The plastic side skirt of a van is screwed along its top. Its lower edge hangs free and would flap. This piece holds that edge to the frame above.

Measured from the screw point on the upper face of the skirt's inturned lip:

- the lip rises outward at 3°;
- a steel frame tube crosses overhead, with its underside 366 mm up; it is 60 mm wide along the van, centred over the screw, and ends 17 mm inboard of it;
- one 4.8 mm tapping screw comes up from below.

A shoe may push the lip sideways with 100 N. The skirt also grows and shrinks along the van by about 1 mm at this point as the weather changes, and must not buckle. Spray and salt reach everything here. 1,200 a year.

The stay must be stiff across the van and soft along it. A flat strip does both: 2 mm S235, 38 mm wide, standing with its width across the van. If the skirt moves it 1 mm lengthwise, the screw holds the foot flat on the lip and the strip bends into a slight S, at no more than about 3 × 210,000 × 2 × 1 / 366² = 9 MPa.

A single square bend makes the foot, 28 mm long, with a 3.8 mm pilot hole that the tapping screw cuts into. The foot lies flat on the sloping lip, so the whole strip leans 3° inboard. That brings its top 19 mm further in, and 30 mm of its width meets the frame tube, where it is welded. The top is cut level to sit against the tube.

A 100 N push at the lip gives 100 × 366 = 36,600 Nmm at the weld. Over 30 mm of width the modulus is 300 mm³, and the stress 122 MPa.

Laser and brake suit the volume, and the stay is coated with the frame.

The part in build123d (millimetres):

```python
"""Middle stay. The origin is the screw point on the lip's upper face; x runs along the van, y outward up the lip's slope, and z square to the lip, so z leans 3 degrees inboard."""

import math
from build123d import *

AXLE_X = 950
RAIL = (50, 100, 3, 6)
RAIL_Z = 470
RAIL_TOP = RAIL_Z + RAIL[1]
MID_BEARER = 550
STAY_T = 2
BOX_X = 1545
SHELL_T = 3
SHELL_R = 3
DRAFT = 3
SKIRT_Z = 200
SEAM_Z = 255
SKIRT_BACK = -45
ARCH_R = 330
STAY_W, STAY_FOOT, STAY_SCREW = (-28, 10), (-10, 18), 9
TAPPING_PILOT = 3.8
ADD = Mode.ADD
CUT = Mode.SUBTRACT


def sin(degrees):
    return math.sin(math.radians(degrees))


def tan(degrees):
    return math.tan(math.radians(degrees))


def joined(arcs):
    """The face inside a round of corners (one point) and arcs (three points), with straight lines between them."""
    edges = []
    for arc, after in zip(arcs, arcs[1:] + arcs[:1]):
        if len(arc) == 3:
            edges.append(Edge.make_three_point_arc(*arc))
        if (Vector(after[0]) - Vector(arc[-1])).length > 1e-6:
            edges.append(Edge.make_line(arc[-1], after[0]))
    face = Face(Wire(edges))
    return face if face.normal_at().Z > 0 else -face


def outline(*corners):
    """A face through corners (x, y); a third number is that corner's radius."""
    points, arcs = [Vector(c[0], c[1]) for c in corners], []
    for k, (corner, p) in enumerate(zip(corners, points)):
        if len(corner) < 3 or not corner[2]:
            arcs.append([p])
            continue
        a, b = (points[k - 1] - p).normalized(), (points[(k + 1) % len(points)] - p).normalized()
        half = a.get_angle(b) / 2
        reach = corner[2] / tan(half)
        arcs.append([p + a * reach, p + (a + b).normalized() * (corner[2] / sin(half) - corner[2]), p + b * reach])
    return joined(arcs)


def disc(d, x=0, y=0):
    return Face(Wire.make_circle(d / 2, Plane((x, y, 0))))


def inset(corners, by):
    """The corners of an anticlockwise outline, with every side moved inward."""
    out = []
    for before, corner, after in zip(corners[-1:] + corners[:-1], corners, corners[1:] + corners[:1]):
        p = Vector(corner[:2])
        a, b = (Vector(0, 0, 1).cross(d.normalized()) for d in (p - Vector(before[:2]), Vector(after[:2]) - p))
        q = p + (a + b) * (by / (1 + a.dot(b)))
        out.append((q.X, q.Y, *[r - by for r in corner[2:]]))
    return out


def strip(t, *path, r=None):
    """The section of sheet bent along a path, with the metal on its left and inside radii r, or of one thickness."""
    r = r or t
    other = inset([*path, (1e4, 1e4)], t)[:-1]
    for k, j in ((0, 1), (-1, -2)):
        along = (Vector(path[j]) - Vector(path[k])).normalized() * (1 if k == 0 else -1)
        other[k] = (path[k][0] - along.Y * t, path[k][1] + along.X * t)
    left = [None, *[(Vector(b) - Vector(a)).cross(Vector(c) - Vector(b)).Z > 0 for a, b, c in zip(path, path[1:], path[2:])], None]
    near = [(*p, {None: 0, True: r + t, False: r}[turn]) for p, turn in zip(path, left)]
    far = [(*p, {None: 0, True: r, False: r + t}[turn]) for p, turn in zip(other, left)]
    return outline(*near, *far[::-1])


def across(axis, at):
    """The sketch plane across an axis: (y, z) for x, (x, z) for y, (x, y) for z."""
    return {"x": Plane.YZ.offset(at), "y": Plane.XZ.offset(-at), "z": Plane.XY.offset(at)}[axis]


def slab(face, axis, a, b, mode=ADD):
    """Extrudes a sketch along an axis from a to b."""
    extrude(across(axis, a) * face, amount=b - a, dir={"x": (1, 0, 0), "y": (0, 1, 0), "z": (0, 0, 1)}[axis], mode=mode)


def rod(d, axis, a, b, *centres, mode=ADD):
    for centre in centres or [(0, 0)]:
        slab(disc(d, *centre), axis, a, b, mode)


def holes(d, axis, a, b, *centres):
    rod(d, axis, a, b, *centres, mode=CUT)


CORE = SHELL_T + SHELL_R


def skirt_foot(x):
    """The place of a stay's screw under a skirt's lower edge, which rises beyond the arches; its z points into the skirt."""
    def core(u, y):
        by = CORE + (y - SKIRT_BACK) * tan(DRAFT)
        start = AXLE_X + ARCH_R + by
        return Vector(u, y, SKIRT_Z + by + max(abs(u) - start, 0) * (SEAM_Z - SKIRT_Z) / (BOX_X - by - start))

    p, along, out = (core(x + dx, SKIRT_BACK + STAY_SCREW + dy) for dx, dy in ((0, 0), (1, 0), (0, 1)))
    return Plane(p, x_dir=along - p, z_dir=(along - p).cross(out - p)).offset(-CORE).location


x = MID_BEARER

back, hand = (skirt_foot(x) * Pos(0, 0, SHELL_T)).inverse(), 1 if x > 0 else -1
up = (back * Pos(0, 0, RAIL_TOP)).position - back.position
path = [(hand * STAY_FOOT[0], 0), (hand * STAY_FOOT[1], 0), (hand * STAY_FOOT[1] + up.X, up.Z)]
with BuildPart() as stay:
    slab(strip(STAY_T, *path[::hand]), "y", *STAY_W)
    with Locations(back * Pos(x, 0, RAIL_TOP + 200)):
        Box(400, 400, 400, mode=CUT)
    holes(TAPPING_PILOT, "z", 0, STAY_T)

result = stay.part
```
